A mains-powered docking station for a cleaning robot needs the rear half of its tower skin, 60,000 a year, closing off a 230 V supply and an 800 W suction motor that blows its air out at the back. With x across, y backwards and z up from the floor, it meets the front skin at y = 140, where the tower is 400 mm wide at the foot; the outer faces run out to y = 226 and lean outward by 0.55° all round, the inner works stand 3.3 to 3.5 mm inside them, and a top band sits on an edge at z = 511 for y = 120 that rises 7.5° backwards. It is held on four blocks with faces at y = 219, at x = ±45 and ±112, z = 158, drilled for 2.9 mm screws; a cord grommet needs a 12 mm hole at x = 80, z = 162, and the skin should take a 50 N push.

This is a large visible skin around mains parts, so I mould it in flame-retardant ABS and paint it. The wall is 3 mm, which leaves at least 0.3 mm to the works inside.

The tool opens backwards. In plan the shell is widest at the seam and narrows by 1.1 mm a side toward the back, about 0.7°, so the sides release without a slide. The foot rises slightly toward the back for the same reason. A 0.2 mm gap at the seam keeps the two skins from fighting each other. The rear corners have a radius of 84 mm.

Four cups reach in to the blocks. Each has a 2.4 mm floor with a 3.3 mm hole, so the screw heads lie below the surface.

The motor's air leaves through 21 slots of 50 × 3.6 mm between z = 200 and 248, about 3,700 mm² in all. The 50 N push on the flat back is to be tested. At the seam a plain edge would fail it: it would stand free above the inner shelf, and even if the whole height of some 510 mm shared the load, the rounded corner would let it spring in by π/4 × 50 × 82.5³ / (2,300 × 510 × 3³/12), about 8 mm, which would open the seam beside the mains parts. So three tongues a side, at z = 190, 310 and 430, reach 6 mm behind the front skin's edge, with 0.3 mm of play. They hold only that edge; to hold this one, I ask the front skin's designer for three a side at z = 250, 370 and 490, which reach back to y = 146 with the same play. Until it has them, this edge still springs in by about 8 mm and fails the push, so they must be in before either tool is made. With them the two edges move together. Midway between tongues 120 mm apart, a strip of edge 40 mm wide, taken as flat and built in at both ends, gives by 50 × 120³ / (192 × 2,300 × 40 × 3³/12), about 2 mm. With the play the seam opens by some 2.5 mm, too little for a finger. The push is to be tested there too, with both skins mounted.

Each tongue is a rib on edge, 1.8 mm thick at its tip, and runs back until it dies in the rounded corner, so the core still draws straight. The tongues reach in to x = ±193, where the upper two stand 3 to 4 mm off the tank well and land on it if the skins give further.

The model, in build123d:

```python
"""Back shell. With vents, the cord's hole, four screw cups, and tongues behind the front shell's edge"""

from functools import cache
from math import cos, radians, sin
from build123d import *

def both(*spots):
    """The spots, then their mirror images in x."""
    return [*spots, *((-x, *rest) for x, *rest in spots)]


WALL = 2.4
DRAFT = 1.0
SCREW = dict(d=2.9, boss=6.2, pilot=2.4, depth=7.8, clear=3.3)
BASE_LOW = 1
TOWER_HALF, TOWER_FRONT, TOWER_SEAM, TOWER_BACK, TOWER_CORNER = 200, 14, 140, 226, 84  # at the foot
TOWER_FLARE, SHELL_WALL = 0.55, 3
EDGE_Z = 511
EDGE_SLOPE = 7.5
TOWER_MID = (TOWER_FRONT + TOWER_BACK) / 2
BACK_SCREWS, BACK_BLOCK_Y = both((45, 158), (112, 158)), 219
CORD_AT = (80, 162)
CORD_BUSH_D = 12
VENT_ROWS = range(200, 250, 8)
TONGUE_TIP, TONGUE_X, TONGUE_ROWS = 134, 193, (190, 310, 430)  # the front shell is to get its own at 250, 370 and 490


def rect(x0, x1, y0, y1, r=0):
    with BuildSketch() as sketch:
        with Locations(((x0 + x1) / 2, (y0 + y1) / 2)):
            RectangleRounded(abs(x1 - x0), abs(y1 - y0), r) if r else Rectangle(abs(x1 - x0), abs(y1 - y0))
    return sketch.sketch


def plate(w, h, r=0, at=(0, 0)):
    return rect(at[0] - w / 2, at[0] + w / 2, at[1] - h / 2, at[1] + h / 2, r)


def discs(d, spots=((0, 0),)):
    with BuildSketch() as sketch:
        with Locations(*(spot[:2] for spot in spots)):
            Circle(d / 2)
    return sketch.sketch


def outline(*corners):
    """A polygon; a corner's third number is its radius."""
    with BuildSketch() as sketch:
        Polygon(*(corner[:2] for corner in corners), align=None)
        for x, y, radius in (corner for corner in corners if len(corner) == 3):
            fillet(sketch.vertices().sort_by_distance((x, y, 0))[0], radius)
    return sketch.sketch


def prism(profiles, z0, z1, taper=DRAFT, plane=Plane.XY):
    """Solids that have the profiles at z0 and narrow by the draft toward z1."""
    way, start, solids = plane.z_dir * (1 if z1 > z0 else -1), plane.offset(z0), []
    for profile in profiles if isinstance(profiles, list) else [profiles]:
        for face in profile.faces():
            solid = Solid.extrude(start * face, way * abs(z1 - z0))
            sides = [side for side in solid.faces() if abs(side.normal_at().dot(way)) < 0.5]
            solids.append(solid.draft(sides, Plane(start.origin, z_dir=way), taper) if taper else solid)
    return solids


def pad(*args, **words):
    add(prism(*args, **words))


def pocket(*args, **words):
    add(prism(*args, **words), mode=Mode.SUBTRACT)


def holes(d, spots, z0, z1, plane=Plane.XY):
    pocket(discs(d, spots), z0, z1, 0, plane)


FRONT_VIEW = Plane.XZ  # sketches in x and z; its height runs toward -y
SIDE_VIEW = Plane.YZ  # sketches in y and z; its height runs toward +x


def sloped(z, slope, y=0):
    """A plane that rises toward the back."""
    return Plane((0, y, z), (1, 0, 0), (0, -sin(radians(slope)), cos(radians(slope))))


EDGE_PLANE = sloped(EDGE_Z, EDGE_SLOPE, TOWER_MID)


def under(plane, solids, depth=0):
    return [solid.split(plane.offset(-depth), Keep.BOTTOM) for solid in solids]


def tower_plan(inset=0, slope=None):
    """The tower's outline at its foot; with a slope, stretched to lie in that plane about the tower's middle."""
    half, r = TOWER_HALF - inset, TOWER_CORNER - inset
    lay = (lambda y: y) if slope is None else (lambda y: (y - TOWER_MID) / cos(radians(slope)))
    front, seam, back = lay(TOWER_FRONT + inset), lay(TOWER_SEAM), lay(TOWER_BACK - inset)
    return outline((-half + 1.7, front, r), (half - 1.7, front, r), (half, seam), (half - 1.1, back, r), (-half + 1.1, back, r), (-half, seam))


@cache
def tower_body(inset):
    """The tower up to the shell's sloping edge; the foot rises a little from the seam, for draft."""
    foot = outline((TOWER_SEAM, BASE_LOW), (260, BASE_LOW + 1.3), (260, 600), (0, 600), (0, BASE_LOW + 1.5))
    return under(EDGE_PLANE, prism(tower_plan(inset), 0, 560, -TOWER_FLARE))[0] & prism(foot, -250, 250, 0, SIDE_VIEW)[0]


with BuildPart() as shell:
    add(tower_body(0))
    add(tower_body(SHELL_WALL), mode=Mode.SUBTRACT)
    # Tongues behind the front shell's edge; each runs back as a rib until it dies in the rounded corner
    tongues = prism([plate(20, 1.8, 0, spot) for spot in both(*((TONGUE_X + 10, z) for z in TONGUE_ROWS))], -TONGUE_TIP, -190, -0.5, FRONT_VIEW)
    add([tongue & tower_body(1) for tongue in tongues])
    split(bisect_by=FRONT_VIEW.offset(-TOWER_SEAM - 0.2), keep=Keep.BOTTOM)
    add([tongue & tower_body(SHELL_WALL + 0.3) for tongue in tongues])  # past the seam they clear the front shell's wall
    pad(discs(10.6, BACK_SCREWS), -BACK_BLOCK_Y, -TOWER_BACK, -DRAFT, FRONT_VIEW)
    pocket(discs(6.6, BACK_SCREWS), -BACK_BLOCK_Y - WALL, -240, -DRAFT, FRONT_VIEW)
    holes(SCREW["clear"], BACK_SCREWS, -BACK_BLOCK_Y, -240, FRONT_VIEW)
    pocket([plate(50, 3.4, 1.6, (x, z)) for x in (-60, 0, 60) for z in VENT_ROWS], -220, -240, -DRAFT, FRONT_VIEW)
    holes(CORD_BUSH_D, [CORD_AT], -220, -240, FRONT_VIEW)

result = shell.part
```
